A laboratory burette needs a front cover that one hand can lift straight up and off. Measure from the cylinder's axis, at the floor of the recess that the cover stands in.

- Recess: slot-shaped, 54.6 mm wide, its round ends centred 0 and 59 mm back.
- A fixed tower closes the rear. Its two tongues guide the cover from inside: 49.6 mm over their outer faces at the foot, leaning in 0.6° a side. Its outer skin starts 50.7 mm back at the foot and 52.2 mm back at 111 mm up.
- A lock ring on the axis is 53 mm across and reaches 22 mm up. The cover must clear it.
- A separate lid is fixed on at 111 mm.
- A dark pane of 34 x 57 mm, centred 55.5 mm up, is fixed into the front to show the cylinder. Its rim is 2 mm wider all round and lies behind the wall.
- Wiped with ethanol; 5 to 40 °C.
- Quantity: 1,000 a year.

At 1,000 a year a mould pays for this thin, curved wall, and ABS takes the wiping. The cover is a U in plan, open at top, bottom and rear.

It is 54 mm wide at the foot, which leaves 0.3 mm a side in the recess. With 2 mm walls it is 50 mm inside, 0.2 mm a side over the tower's tongues.

The lock ring is 53 mm across and would foul those walls. I therefore cut the front away up to 23 mm, 1 mm above the ring. The cut runs 16 to 17 mm back, where the ring is already narrower than the inside of the cover.

All the walls lean in by 0.6°. That releases the part from its mould, and it also frees the tongues as the cover rises, because wider sections come up past them. The rear edges lean back 1.5 mm from foot to top, so the joint with the tower opens at once instead of rubbing.

The pane's opening is formed by a slide from the front.

CAD program (OpenSCAD, mm):

```openscad
// Burette cover.

$fn = 192;

HOOD_R = 27;
HOOD_L = 59;
HOOD_H = 121;
HOOD_WALL = 2;
HOOD_DRAFT = 0.6;
ROOF_H = 4;
COVER_L = 52;
COVER_H = 111;
COVER_CORNER = 4;
NOTCH_L = 16;
NOTCH_H = 23;
WINDOW = [34, 57];
WINDOW_Z = 55.5;

// A rounded rectangle, extruded from z0 to z1.
module pad(w, h, r, z0, z1, taper = 0) {
    hull()
        for (x = [-1, 1], y = [-1, 1])
            translate([x * (w / 2 - r), y * (h / 2 - r), z0])
                cylinder(h = z1 - z0, r1 = r, r2 = r - (z1 - z0) * tan(taper));
}

// The burette's plan, about the cylinder's axis.
module stadium(r, z0, z1, taper) {
    hull()
        for (y = [0, HOOD_L])
            translate([0, y, z0])
                cylinder(h = z1 - z0, r1 = r, r2 = r - (z1 - z0) * tan(taper));
}

// Walls, up to the eaves.
module hood_body(inset) {
    eaves = HOOD_H - ROOF_H - inset;
    stadium(HOOD_R - inset, inset > 0 ? -1 : 0, eaves, HOOD_DRAFT);
}

// All in front of a leaning seam, between two heights.
module hood_zone(foot, top, z0, z1, corner = 0) {
    lean = atan((top - foot) / (z1 - z0));
    centre = [top - corner * (tan(lean) + 1 / cos(lean)), z1 - corner];
    steps = 48;
    seam_top = corner > 0
        ? [for (i = [0 : steps])
            let (a = -lean + (90 + lean) * i / steps)
            centre + corner * [cos(a), sin(a)]]
        : [[top, z1]];
    rotate([90, 0, 90])
        linear_extrude(height = 70, center = true)
            polygon(concat([[-40, z0], [foot, z0]], seam_top, [[-40, z1]]));
}

module cover_zone() {
    hood_zone(COVER_L - 1.5, COVER_L, -2, COVER_H, COVER_CORNER);
}

module notch_zone() {
    hood_zone(NOTCH_L + 1, NOTCH_L, -1, NOTCH_H);
}

module window_prism(grow, taper) {
    translate([0, -13.5, WINDOW_Z])
        rotate([90, 0, 0])
            pad(WINDOW[0] + 2 * grow, WINDOW[1] + 2 * grow, 4 + grow, 0, 80, taper);
}

difference() {
    intersection() {
        hood_body(0);
        cover_zone();
    }
    hood_body(HOOD_WALL);
    notch_zone();
    window_prism(0.05, -0.6);
}
```
